Four sliding bolts hold the lid of a steam steriliser shut. Radii are from the chamber's axis.

- Each slides in a reamed 18 mm bore in the lid, from radius 209 to 253. Bore and lug are 316L stainless.
- Outside it stands a fixed lug, radius 257 to 272, with an 18.5 mm eye.
- A link, 9.6 mm thick with a round end of 9 mm radius, drives it through a shoulder screw: shoulder 8 × 10, thread M6 × 11. The shoulder seats 6 mm above the bolt's axis. The screw's axis moves from radius 165.4 (free) to 197 (locked).
- Locked, it carries 12.5 kN across the gap, upward from the lid.
- It must enter with the lid 2.5 mm too high, and draw it down.
- Going back, it must first let the lid rise 4 to 5 mm and hold it there, so that leftover steam escapes.
- Free, it clears the lug by at least 2 mm.
- Locked, the tips of the front two each press a switch. Its plunger stands at radius 283.2 and can go in 2.2 mm.
- Hot, damp air; 1,200 a year.

Bending across the gap sets the material. With 13 mm of full diameter in the lug, the load sits 10.5 mm from the guide's mouth: 12,500 × 10.5 / 565 = 232 MPa. Annealed stainless would be past its yield, and it would gall in the bore. I use 17-4PH, turned, aged to 38 HRC, and ground to 17.92 mm for 0.08 mm play. That settles the strength, but not the galling: 17-4PH also galls on 316L. Bolt, bore and eye must be greased at assembly and at each service, with a grease good for steam and 150 °C.

The front end does two jobs. A 9 mm nose, 6 mm long, finds the 18.5 mm eye with the lid well over 2.5 mm high, and a 9 mm long cone then draws the lid down. On the way back the nose lets the lid rise (18.5 − 9) / 2 = 4.75 mm and holds it there.

At the tail a flat, 6 mm above the axis and 22 mm long, seats the screw's shoulder. The cross hole for its M6 screw is 10 mm from the end, so the link's round end stops 3 mm short of the step.

At 98 mm overall, the withdrawn tip clears the lug by 3.6 mm. The locked tip stands at radius 197 − 10 + 98 = 285, and so presses its switch 1.8 mm.

The model, in build123d:

```python
"""Locking pin. The origin is on its axis at the tail end; z points outward to the lug, and y up."""

from build123d import *

FRONT = -305
PANEL_T = 1.2
PANEL_FRONT = FRONT + 2 + PANEL_T  # the cabinet's front panel; it has no effect on the pin
PIN_D, PIN_L, PIN_TAIL, PIN_FLAT, PIN_FLAT_L = 18, 98, 10, 6, 22
NOSE_D, NOSE_L, NOSE_EDGE, CONE_L = 9, 6, 1, 9
EDGE = 0.5  # chamfer on turned ends


def facing(origin, z_dir, x_dir):
    return Location(Plane(origin, x_dir, z_dir))


def on_front(x, z, y=PANEL_FRONT - PANEL_T):
    return facing((x, y, z), (0, -1, 0), (1, 0, 0))


def turned(*outline):
    """A solid about z from its outline of (r, z)."""
    with BuildPart() as body:
        with BuildSketch(Plane.XZ):
            with BuildLine():
                Polyline(*outline, close=True)
            make_face()
        revolve()
    return body.part


PIN_R = PIN_D / 2 - 0.04
PIN = ((0, 0), (PIN_R - EDGE, 0), (PIN_R, EDGE), (PIN_R, PIN_L - NOSE_L - CONE_L), (NOSE_D / 2, PIN_L - NOSE_L),
       (NOSE_D / 2, PIN_L - NOSE_EDGE), (NOSE_D / 2 - NOSE_EDGE, PIN_L), (0, PIN_L))

with BuildPart() as pin:
    add(turned(*PIN))
    with Locations((0, PIN_FLAT, 0)):
        Box(PIN_D, PIN_D, PIN_FLAT_L, align=(Align.CENTER, Align.MIN, Align.MIN), mode=Mode.SUBTRACT)
    with Locations(on_front(0, PIN_TAIL, 0)):
        Hole(6 / 2)

result = pin.part
```
